A small beam splitter plate, 12.7 × 3 mm, must hang over the edge of a copper mirror and send a level beam upward.

The datum is the point where the beam meets the plate's face, 75 mm above the deck. The beam arrives from +x, nearly along the axis. The plate's normal is (0.66, −0.08, 0.75), with z up. A tenth of the light passes through the plate and must go on, nearly level, towards −x.

The copper mirror is centred at (−45, −9). It is 126 mm across and its top is 60 mm above the deck; its holder's foot is 168 mm across and 8 mm high. The deck has a free M6 thread at (0, −99), and M6 × 60 screws are stocked.

This part's growth falsifies the measurement, so its temperature is read by a sensor in an M6 ring lug. It carries no other load. Two a year.

The only fixing lies 99 mm from the plate, with a mirror in between, so the shape is a leg with an arm over the mirror. One piece of 6061 has no joint that could creep, and warms evenly enough for one sensor to speak for it.

The leg is 18 × 20 mm and clears the foot of the mirror's holder by nearly 4 mm. The arm runs from 62 to 84 mm above the deck, 2 mm over the copper, with a 9 mm fillet at the leg.

The profile is milled from the side. On an angle plate the tip then gets its slope and a recess, 12.8 mm across and 1 mm deep, into which the glass is bonded. A 6 mm hole behind it lets the passing light out.

The screw's head sits 53 mm up inside the leg, so 7 mm of a 60 mm screw reaches the deck. An M6 thread in the side takes the sensor. Black anodising keeps reflections down.

CAD program (build123d, mm):

```python
"""Fold bracket. Reaches in over the lower copper mirror from the side; the beam comes nearly along -x and meets the fold plate over the origin."""

import math
from collections import defaultdict
from build123d import *

DOWN = Vector(0, 0, -1)
EAST = Vector(1, 0, 0)
NORTH = Vector(0, 1, 0)
ON_BASE = (Align.CENTER, Align.CENTER, Align.MIN)
COARSE = {3: 0.5, 4: 0.7, 5: 0.8, 6: 1, 8: 1.25, 10: 1.5, 12: 1.75}  # ISO 261 pitches
CLEAR = {3: 3.4, 4: 4.5, 5: 5.5, 6: 6.6, 8: 9, 10: 11}  # ISO 273 clearance holes
HEAD_ROOM = {3: 6.5, 4: 8, 5: 10, 6: 11, 10: 18}  # counterbores for ISO 4762 heads
BOND = 0.1  # play across a bonded seat


def polar(radius, angle):
    return radius * math.cos(math.radians(angle)), radius * math.sin(math.radians(angle))


def bearing(start, end):
    return math.degrees(math.atan2(end[1] - start[1], end[0] - start[0]))


def mirror_normal(before, place, after):
    """Of the mirror at place that sends light from before on to after."""
    return ((Vector(before) - Vector(place)).normalized() + (Vector(after) - Vector(place)).normalized()).normalized()


GRID = 25
TOP_Z = 420
COPPER_FACE_D = 114
COPPER_SPHERE = 375
COPPER_SAG = COPPER_SPHERE - math.sqrt(COPPER_SPHERE**2 - (COPPER_FACE_D / 2) ** 2)
BLOCK_LEDGE = 6
BEAM = 75  # height of the light above the deck
SMALL_OPTIC = 12.7
FLAT_T = 3
FLAT_RECESS = 1
TALL_SEAT = 53
FOLD_W, FOLD_ARM_Z, FOLD_LEG_W, FOLD_HEAD_W, FOLD_R = 18, (62, 84), 20, 18, 9
FOLD_LEAK_D, FOLD_LEAK_DROP, FOLD_LUG_YZ = 6, 2, (-84, 73)


def grid(column, row):
    return column * GRID, row * GRID


def beyond(place, distance, angle):
    return tuple(Vector(place) + polar(distance, angle))[:2]


def crossing(place, angle, other, other_angle):
    """Where the line from place along angle meets that from other along other_angle."""
    aside = seen_from(other, other_angle, place)[1]
    return beyond(place, aside / math.sin(math.radians(other_angle - angle)), angle)


def seen_from(origin, angle, place):
    """Where place lies in a frame on origin that is turned by angle."""
    return tuple((Vector(place) - Vector(origin)).rotate(Axis.Z, -angle))[:2]


INPUT_COLUMN = 0
MAIN_ROW = 6.5
MAIN_CUBE = grid(INPUT_COLUMN, MAIN_ROW)
FAR_MIRROR = (MAIN_CUBE[0], 305)
FIELD_LENS, FRONT_DETECTOR, DIAGONAL = grid(4, 11.5), grid(-9, -10.5), 51.5
FOLD, REAR_MIRROR = beyond(FRONT_DETECTOR, 390, DIAGONAL), crossing(FRONT_DETECTOR, DIAGONAL, FAR_MIRROR, bearing(FAR_MIRROR, FIELD_LENS))
FOCUS_Z = TOP_Z + BLOCK_LEDGE + COPPER_SAG
ANCHORS = {"far mirror": grid(-2, 12.5), "rear mirror": grid(10, 11.5), "left mirror": grid(-4, 0.5), "wave plate": grid(0, -7.5), "cat's eye": grid(-9, 6.5), "lens stand": grid(-6, 5.5), "fold": grid(4, -0.5), "earth": grid(2, 14.5), "thermistor": grid(-3, -7.5)}
THREADS = defaultdict(list)


def thread(name, male, d, pitch, start, end):
    THREADS[name].append({"male": male, "d": d, "pitch": pitch, "from": list(Vector(start)), "to": list(Vector(end))})


def holes(d, places, way, depth):
    """Flat-bottomed holes from each place along way."""
    with Locations(*[Plane(origin=Vector(place), z_dir=way) for place in places]):
        Cylinder(d / 2, depth, align=ON_BASE, mode=Mode.SUBTRACT)


def tapped(name, d, places, way, depth, blind=False, pitch=None):
    """Threads at their major diameter; a blind one is drilled three pitches deeper."""
    pitch = pitch or COARSE[d]
    holes(d, places, way, depth)
    if blind:
        holes(d - pitch, places, way, depth + 3 * pitch)
    for place in places:
        thread(name, False, d, pitch, place, Vector(place) + way * depth)


def counterbored(size, places, way, head, depth):
    holes(HEAD_ROOM[size], places, way, head)
    holes(CLEAR[size], places, way, depth)


def about(width):
    return [-width / 2, width / 2]


def turn_z(point, angle):
    return Vector(point).rotate(Axis.Z, angle)


FOLD_TURN, FOLD_REACH = bearing(FOLD, ANCHORS["fold"]) + 90, math.dist(FOLD, ANCHORS["fold"])
FOLD_NORMAL = turn_z(mirror_normal((*REAR_MIRROR, BEAM), (*FOLD, BEAM), (0, 0, FOCUS_Z)), -FOLD_TURN)
FOLD_FACE = Plane(origin=(0, 0, BEAM), x_dir=NORTH.cross(FOLD_NORMAL), z_dir=FOLD_NORMAL).location


def fold_side():
    (low, top), (outer, inner) = FOLD_ARM_Z, [y - FOLD_REACH for y in about(FOLD_LEG_W)]
    with BuildSketch(Plane.YZ) as side:
        Polygon((outer, 0), (inner, 0), (inner, low), (FOLD_HEAD_W / 2, low), (FOLD_HEAD_W / 2, top), (outer, top), align=None)
        fillet(side.vertices().sort_by_distance((inner, low))[0], FOLD_R)
    return side.sketch


top = FOLD_ARM_Z[1]
with BuildPart() as part:
    extrude(fold_side(), FOLD_W / 2, both=True)
    holes(FOLD_LEAK_D, [(-FOLD_W / 2, 0, BEAM - FOLD_LEAK_DROP)], EAST, FOLD_W)
    with Locations(FOLD_FACE * Pos(0, -FOLD_HEAD_W / 2, FLAT_RECESS - FLAT_T)):
        Box(3 * FOLD_W, 2 * FOLD_HEAD_W, 2 * FOLD_W, align=(Align.CENTER, Align.MIN, Align.MIN), mode=Mode.SUBTRACT)
    with Locations(FOLD_FACE * Pos(0, 0, -FLAT_T)):
        Cylinder((SMALL_OPTIC + BOND) / 2, FLAT_RECESS, align=ON_BASE, mode=Mode.SUBTRACT)
    counterbored(6, [(0, -FOLD_REACH, top)], DOWN, top - TALL_SEAT, top)
    tapped("Fold bracket", 6, [(-FOLD_W / 2, *FOLD_LUG_YZ)], EAST, 12, blind=True)  # for a thermistor

result = part.part
```
